Design the carrier that holds the mains power supply in the column of a fraction collector, so that the supply stays put when the column's covers come off. Take x inward from the side cover's outer face, y from the front of the machine's base and z from that cover's foot. The column offers two upright pads at x 42, 11 mm wide at the foot and drafted to 6 at the top, centred at y 434 and 458, with M3 threads at z 12 and 129. The supply weighs 229 g, is 82 mm wide, 99 high and 30 deep, and has M3 threads 3.6 deep in its base at y 401 and 463, z 30 and 104; it must stay 5 mm off the cover, which is 1.5 thick. A clip for the mains leads, with an M4 screw at y 414.5, z 151, takes their pull when the rear panel is drawn back. Yearly need: 800.

Everything to be held lies in one plane, so a flat plate is enough: 2 mm 5052 aluminium, laser cut, with no bends and left bare. The load is small; the hole positions decide the shape.

The plate spans y 390 to 472 and z 7 to 136. It reaches past both ends of the supply, so the four screws into the column can be driven from the open side with the supply already mounted.

The supply is screwed on from behind. Two of those screws come over a column pad, so all four are countersunk, and must lie flush for the plate to lie flat. The countersinks are 6.4 mm across and 1.5 deep, because the cone of an ISO 7046 M3 head runs out to 6.3: in a countersink of 5.6 a head could stand 0.35 mm proud and hold the plate off the pad. An M3 x 5 screw passes the 2 mm plate and enters 3 mm into the 3.6 mm threads.

With the plate's face at x 40, the supply ends at x 10, 8.5 mm inside the cover. A tab up to z 160 carries the lead clip on a clinched M4 nut, so the pull ends there and not at the terminals.

The part in build123d (millimetres):

```python
"""Supply plate. Here x starts at its face toward the cover, which is x 40 in the brief; y and z are the brief's."""

from build123d import *

CLEAR = {2: 2.4, 3: 3.4, 4: 4.5, 5: 5.5, 6: 6.6}
LEAD_IN = 0.3
SINK = {3: 6.4, 5: 11.2}  # countersinks: ISO 7046 M3, whose cone runs out to 6.3, and ISO 10642 M5
LEFT = (-1, 0, 0)
RIGHT = (1, 0, 0)
UNDER = (Align.CENTER, Align.CENTER, Align.MAX)
BEAM_BOLTS = [(23.5, 371), (54, 384), (54, 434), (54, 458)]  # the last two give the y of the column's pads
SUPPLY_AT = (432, 67)
MOUNT_T = 2
MOUNT_Y = (390, 472)
MOUNT_Z = (7, 136)
MOUNT_SCREWS = [(y, z) for _, y in BEAM_BOLTS[2:] for z in (12, 129)]
ANCHOR_AT, ANCHOR_TAB = (404, 151), (424, 160)  # a clip on the plate's tab takes the pull of the mains leads
P_CLIP_REACH = 10.5
SUPPLY_HOLES = [(u, v) for u in (-37, 37) for v in (-31, 31)]


def aim(point, way, across=None):
    """A place whose z points along way."""
    return Location(Plane(point, x_dir=across, z_dir=way))


def bore(points, way, d, depth):
    """Holes in a face that looks along way."""
    with Locations(*[aim(p, way) for p in points]):
        Cylinder(d / 2, depth, align=UNDER, mode=Mode.SUBTRACT)


def lead_in(points, way, d, size=LEAD_IN):
    with Locations(*[aim(p, way) for p in points]):
        Cone(d / 2, d / 2 + size, size, align=UNDER, mode=Mode.SUBTRACT)


def sunk_hole(points, way, d, depth):
    bore(points, way, CLEAR[d], depth)
    lead_in(points, way, CLEAR[d], (SINK[d] - CLEAR[d]) / 2)


def outline(*points, mode=Mode.ADD):
    """A polygon, turned so that it faces the sketch's way."""
    turn = sum(a[0] * b[1] - b[0] * a[1] for a, b in zip(points, points[1:] + points[:1]))
    Polygon(*(points if turn > 0 else points[::-1]), align=None, mode=mode)


SUPPLY_SCREWS = [(MOUNT_T, SUPPLY_AT[0] + v, SUPPLY_AT[1] + u) for u, v in SUPPLY_HOLES]
ANCHOR_SCREW = (ANCHOR_AT[0] + P_CLIP_REACH, ANCHOR_AT[1])


def supply_plate_sheet():
    with BuildPart() as plate:
        with BuildSketch(Plane.YZ) as face:
            (front, rear), (low, high) = MOUNT_Y, MOUNT_Z
            outline((front, low), (rear, low), (rear, high), (ANCHOR_TAB[0], high), ANCHOR_TAB, (front, ANCHOR_TAB[1]))
            fillet(face.vertices(), 3)
        extrude(amount=MOUNT_T)
        bore([(0, *p) for p in MOUNT_SCREWS], LEFT, CLEAR[3], MOUNT_T)
        bore([(0, *ANCHOR_SCREW)], LEFT, 5.4, MOUNT_T)
    return plate.part


with BuildPart() as plate:
    add(supply_plate_sheet())
    sunk_hole(SUPPLY_SCREWS, RIGHT, 3, MOUNT_T)

result = plate.part
```
